- Covers a pump impeller, and turns its outflow into one sideways jet that drives a pool robot.
- The swirl must also turn the cap: about 0.06 N m is wanted.
- Datum: the vertical axis of cap and impeller; z = 0 at the joint with the base plate.
- Base plate: radius 62 mm, with a tongue to x = 65.5, y = ±28. Five 2.9 mm thread-forming screws come up at radius 52.5 mm, at 40, 118, 180, 242 and 320°, and reach z = 8.
- Impeller: 48.6 mm across, top at z = 18.5. It turns anticlockwise, seen from above, and the water swirls with it.
- Above it goes a hatch of radius 24.4 mm, rim on z = 24.5. Its two lugs, 12 mm wide to radius 26.8 mm, wedge up at z = 21.5 on a 2.3° slope after a 60° turn, also anticlockwise.
- Fins pass 94 mm from the axis.
- Flow 100 l/min; no fingers inside.
- 30,000 a year.

One moulding has to collect the water, aim it and take the swirl's push. I use clear polycarbonate, tough enough for knocks, and it shows a jam. The shell is a shallow dome with 2.5 mm walls, running out into a flat mouth 51 mm wide and 22 mm high. Less the louvres that is about 860 mm², so 100 l/min leaves at 1.9 m/s and pushes with 3 N.

Eight louvres stand in the mouth at 5.7 mm pitch. Slanted 6°, they catch the swirl, and gaps of 4.0 to 4.5 mm keep fingers out. Five posts take the screws. Two pads under the roof carry the sloping faces for the hatch's lugs, and two notches let the lugs in. The mouth's end leans 3°, so core and cavity shut on each other without a slide.

CAD program (CadQuery, mm):

```python
"""Turret cap. Heights count from the pool's floor: the joint with the base plate, z = 0 in the brief, lies at CAP_Z = 181."""

from math import cos, radians, sin, tan
import cadquery as cq

DRAFT, RIB_DRAFT, SHUT_DRAFT = 1, 0.6, 3  # the last for edges along which a mould's halves shut on each other
PILOT = {2.9: 2.45, 3.5: 2.9}  # mouths of the cored holes for thread-forming screws
LOUVRE_SLANT = 6
CAP_Z = 181
CAP_TOP = 205.5
CAP_WALL = 2.5
CAP_OUTSIDE = [(0, CAP_Z), (61.5, CAP_Z), (61.5, CAP_Z + 1), (57.5, CAP_TOP), (0, CAP_TOP)]  # an upright land at the rim, on which the gate is cut flush
OUTLET_X, OUTLET_Y, LOUVRES, LOUVRE_X, LOUVRE_PITCH = 65.5, 28, 8, 59.2, 5.7
POST_R, POST_ANGLES = 52.5, (40, 118, 180, 242, 320)
HATCH_R = 24.6
BAYONET_R, BAYONET_W, BAYONET_Z, BAYONET_RAMP, BAYONET_TURN = 26.8, 12, 202.5, 2.3, 60


def turned(corners, radius):
    """A half section (radius, z) revolved about Z, its top edge rounded."""
    return cq.Workplane("XZ").polyline(corners).close().revolve().faces(">Z").edges().fillet(radius)


def prism(length, width, height, draft=DRAFT):
    """A drafted block on the joint: as given at CAP_Z, narrower at its top."""
    inset = height * tan(radians(draft))
    return (
        cq.Workplane("XY", origin=(0, 0, CAP_Z))
        .rect(length, width)
        .workplane(offset=height)
        .rect(length - 2 * inset, width - 2 * inset)
        .loft(ruled=True)
    )


def pegs(diameter, height, draft=RIB_DRAFT):
    """Round bosses or holes at the posts: their diameter at CAP_Z, narrower at the top."""
    peg = cq.Solid.makeCone(diameter / 2, diameter / 2 - height * tan(radians(draft)), height)
    return (
        cq.Workplane("XY", origin=(0, 0, CAP_Z))
        .pushPoints([(POST_R * cos(radians(a)), POST_R * sin(radians(a))) for a in POST_ANGLES])
        .eachpoint(lambda loc: peg.moved(loc), True)
    )


def cap_body():
    height = CAP_TOP - CAP_Z
    lean = height * (tan(radians(SHUT_DRAFT)) - tan(radians(DRAFT)))  # the mouth leans back
    inset = height * tan(radians(DRAFT))
    length, width = OUTLET_X - 20, 2 * OUTLET_Y
    foot = cq.Sketch().rect(length, width).vertices().fillet(3)
    top = cq.Sketch().rect(length - 2 * inset, width - 2 * inset).vertices().fillet(3 - inset)
    outlet = (
        cq.Workplane("XY", origin=(20 + length / 2, 0, CAP_Z))
        .placeSketch(foot, top.moved(cq.Location((-lean, 0, height))))
        .loft(ruled=True)
        .faces(">Z").edges().fillet(2)
    )
    return turned(CAP_OUTSIDE, 13).union(outlet)


def bayonet_ramp():
    """The slope on which the hatch's lug at +X wedges tight, the way that the water swirls."""
    rise = 10.5 * tan(radians(BAYONET_RAMP))
    return (
        cq.Workplane("YZ", origin=(20, 0, 0))
        .polyline([(-10.5, BAYONET_Z + rise), (10.5, BAYONET_Z - rise), (10.5, CAP_TOP), (-10.5, CAP_TOP)])
        .close()
        .extrude(BAYONET_R + 0.5 - 20)
    )


def make_turret_cap():
    ceiling = CAP_TOP - CAP_WALL

    room = turned([(0, CAP_Z), (59, CAP_Z), (55.4, ceiling), (0, ceiling)], 10.5)
    mouth = prism(OUTLET_X + 5 - 20, 2 * (OUTLET_Y - CAP_WALL), ceiling - CAP_Z)
    room = room.union(mouth.translate(((20 + OUTLET_X + 5) / 2, 0, 0)))
    # the swirl presses on the louvres, so that the turret always tries to turn
    louvre = (
        prism(8.6, 1.2, CAP_TOP - CAP_Z, -RIB_DRAFT)
        .rotate((0, 0, 0), (0, 0, 1), LOUVRE_SLANT)
        .translate((LOUVRE_X, 0, 0))
        .val()
    )
    room = room.cut(cq.Workplane("XY").rarray(1, LOUVRE_PITCH, 1, LOUVRES).eachpoint(lambda loc: louvre.moved(loc), True))
    room = room.cut(pegs(6, CAP_TOP - CAP_Z, -RIB_DRAFT))
    ramp = bayonet_ramp()
    room = room.cut(ramp).cut(ramp.rotate((0, 0, 0), (0, 0, 1), 180))

    hatch = cq.Workplane("XY", origin=(0, 0, ceiling - 1))
    notches = (
        hatch.circle(BAYONET_R + 0.3).extrude(CAP_WALL + 2)
        .intersect(hatch.rect(60, BAYONET_W + 1).extrude(CAP_WALL + 2))
        .rotate((0, 0, 0), (0, 0, 1), -BAYONET_TURN)
    )
    return (
        cap_body()
        .cut(room)
        .cut(hatch.circle(HATCH_R).extrude(CAP_WALL + 2))
        .cut(notches)  # the hatch's lugs go in here
        .cut(pegs(PILOT[2.9], 14))
        .cut(pegs(3, 0.8, 20))
    )


result = make_turret_cap()
```
